Carries the thrust of an air cylinder to a guided carriage: 21.8 kN push, 20.9 kN pull, six double strokes a minute, two shifts a day. Datum: the shoulder behind the front thread, measuring rearward.
- Ahead: 3/4-16 UNF male thread, 28.6 mm long, held by a 7/8 in spanner.
- Gland: 25.4 mm bore with rubber seals, its front at 15.9 with the rod in. Fully out, the rod's tip is 471 mm ahead of the cylinder's head.
- Cushion sleeve: 20.64 mm bore, from 458.5 to 488.5; it must pass thrust to the rod.
- Piston: from 488.5 to 515.1, with a 20.64 mm bore 5.5 deep, then a 3/4-16 thread. An O-ring seals in its mouth.
- Lock nut behind the piston: blind 3/4-16 thread, 19.5 deep.
- Dusty air; 300 a year.

Reversing load makes the thread ends the critical places. Both have a relief 16.8 mm across with 1 mm radii at the root. At the front one the nominal stress is up to 21.8 kN/222 mm² = 98 MPa each way, and drawn 42CrMo4 yields at 690 MPa. Fatigue life still has to be tested.

Buckling is less of a worry: as a free-ended column the rod holds 47 kN.

Two flats, 22.2 mm apart, are milled on a 23.8 mm neck. Full diameter is reached at 13.1, so the gland's seals never run on the neck. A 20° ramp lifts them over it at assembly.

At the rear, a 20.59 mm journal carries the sleeve and enters the piston by 4.5 mm, where the O-ring seals on it. The step up to full diameter takes the push. The tail thread stands 17 mm out of the piston for the lock nut.

The ends are turned, then the rod is ground, hard chromed and polished against dust and wear. Threads, reliefs and journal are masked from the chrome: a layer of 0.025 mm would take up all of the journal's 0.05 mm play.

The model, in FreeCAD:

```python
"""Piston rod. z runs rearward from the front tip, so the brief's datum, the shoulder, lies at z = 28.575.

cap_face, piston_at and rod_tip count from the front face of the cylinder's head instead.
"""

from math import radians, tan
import FreeCAD as App
import Part
from FreeCAD import Vector

inch = 25.4
edge_break = 0.5
stroke = 16 * inch
travel = stroke + 0.7  # the tightened tie rods shorten the tube by 0.4
over_covers = 20.5 * inch
head_t = 42
cap_t = 36
tube_length = over_covers - head_t - cap_t
pilot_length = 4.5
rod_bore = inch
piston_t = tube_length - travel - 2 * pilot_length
journal_bore = 13 / 16 * inch
rod_d = rod_bore - 0.08  # before its hard chrome
rod_thread = 3 / 4 * inch
rod_thread_length = 1.125 * inch
rod_shoulder = 1.375 * inch
relief_d, relief_w, relief_r = 16.8, 2.5, 1
rod_chamfer = 1.3
neck_d, neck_length, neck_angle = 15 / 16 * inch, 11, 20
flats_af, flats_length = 7 / 8 * inch, 9.5
journal_d, journal_in_piston = journal_bore - 0.05, 4.5
tail_length = 17
sleeve_length = 30
cap_face = over_covers - cap_t
piston_at = cap_face - pilot_length - piston_t
rod_tip = -rod_shoulder - rod_thread_length
rod_journal_at = piston_at - sleeve_length - rod_tip
rod_tail_at = piston_at + journal_in_piston - rod_tip
rod_length = piston_at + piston_t + tail_length - rod_tip


def half_section(*corners):
    """Half of a round piece's section, from (diameter, z) corners."""
    points = [Vector(d / 2, 0, z) for d, z in corners]
    return Part.Face(Part.makePolygon(points + points[:1]))


def rim(part, d, z):
    """The round edges of diameter d that lie at height z."""
    return [e for e in part.Edges if isinstance(e.Curve, Part.Circle)
            and abs(2 * e.Curve.Radius - d) < 0.01 and abs(e.Curve.Center.z - z) < 0.01]


def flare(length, angle):
    """What a cone of that half angle gains in diameter over its length."""
    return 2 * length * tan(radians(angle))


neck_end = rod_thread_length + neck_length
ramp = (rod_d - neck_d) / flare(1, neck_angle)
rod = half_section((0, 0), (rod_thread, 0), (rod_thread, rod_thread_length - relief_w),
                   (relief_d, rod_thread_length - relief_w), (relief_d, rod_thread_length),
                   (neck_d, rod_thread_length), (neck_d, neck_end), (rod_d, neck_end + ramp),
                   (rod_d, rod_journal_at), (journal_d, rod_journal_at), (journal_d, rod_tail_at),
                   (relief_d, rod_tail_at), (relief_d, rod_tail_at + relief_w),
                   (rod_thread, rod_tail_at + relief_w), (rod_thread, rod_length),
                   (0, rod_length)).revolve(Vector(0, 0, 0), Vector(0, 0, 1), 360)
# Thread reliefs, rounded at the root against fatigue
roots = (rod_thread_length - relief_w, rod_thread_length, rod_tail_at, rod_tail_at + relief_w)
rod = rod.makeFillet(relief_r, [edge for z in roots for edge in rim(rod, relief_d, z)])
rod = rod.makeChamfer(rod_chamfer, rim(rod, rod_thread, 0) + rim(rod, rod_thread, rod_length))
rod = rod.makeChamfer(edge_break, rim(rod, neck_d, rod_thread_length) + rim(rod, journal_d, rod_tail_at))
# Wrench flats
for side in (-1, 1):
    corner = Vector(side * (flats_af + rod_d) / 2 - rod_d / 2, -rod_d / 2, rod_thread_length)
    rod = rod.cut(Part.makeBox(rod_d, rod_d, flats_length, corner))

result = rod
Part.show(result)
```
